Each front wheel of our driverless forklift carries up to 19 kN and turns on a fixed 40 mm axle. Please design the centre that joins tyre and bearings.

The tyre is bought: polyurethane on a steel band, 100 mm wide, 210 mm outside, with a bore of 159.8 mm, and it is pressed on. The bearings are two sealed 6208, 40 × 80 × 18 mm. A distance tube, 64 mm long and 50 mm outside, keeps their inner rings apart. The wheel runs in a fork with 106 mm between its faces, and rings 3 mm thick fill the gap on each side of the bearings.

It rolls at up to 1.3 m/s on dry indoor floors. We will need 600 a year.

With the axle fixed, the outer bearing rings turn under a load that stands still, so they need a press fit. The seats are 79.97 mm for an 80 mm bearing and 18 mm deep, one in each end. That puts the bearings flush with the faces and leaves 64 mm between the shoulders, the same as the distance tube, so tightening the axle doesn't load the balls sideways.

The outside is 160 mm for the tyre's 159.8 mm band, a press of 0.2 mm, and 100 mm wide like the tyre. A slim taper at each end starts the band, and 1 mm lead-ins start the bearings.

Between the seats the bore is 72 mm, which gives each bearing a 4 mm shoulder and clears the tube. I leave the rest solid. It weighs about 12 kg, but low weight has no value here, and a C45 slug can be turned without a casting pattern. Blackening is enough indoors.

CAD program (build123d, mm):

```python
"""Wheel hub."""

from build123d import *

LEAD_IN = 1
WHEEL_W = 100
HUB_D = 160
WHEEL_BEARING = (40, 80, 18)
SEAT_PRESS = 0.03


def outline(plane, corners, inset=0):
    """A sketch through corners (u, v) or (u, v, radius)."""
    with BuildSketch() as sketch:
        with BuildLine():
            Polyline(*[c[:2] for c in corners], close=True)
        make_face()
        for u, v, radius in (c for c in corners if len(c) > 2):
            fillet(sketch.vertices().sort_by_distance((u, v, 0))[0], radius)
        if inset:
            offset(amount=-inset, kind=Kind.INTERSECTION)
    face = sketch.face()
    return plane * (face if face.normal_at().Z > 0 else -face)


def section(*corners):
    """Half a turned section, as (diameter, z)."""
    return outline(Plane.XZ, [(d / 2, *rest) for d, *rest in corners])


seat, wide = WHEEL_BEARING[1] - SEAT_PRESS, WHEEL_BEARING[2]
with BuildPart() as hub:
    revolve(section((seat - 8, 0), (HUB_D, 0), (HUB_D, WHEEL_W / 2 - 3), (HUB_D - 2, WHEEL_W / 2), (seat + 2 * LEAD_IN, WHEEL_W / 2), (seat, WHEEL_W / 2 - LEAD_IN), (seat, WHEEL_W / 2 - wide), (seat - 8, WHEEL_W / 2 - wide)))
    mirror(about=Plane.XY)

result = hub.part
```
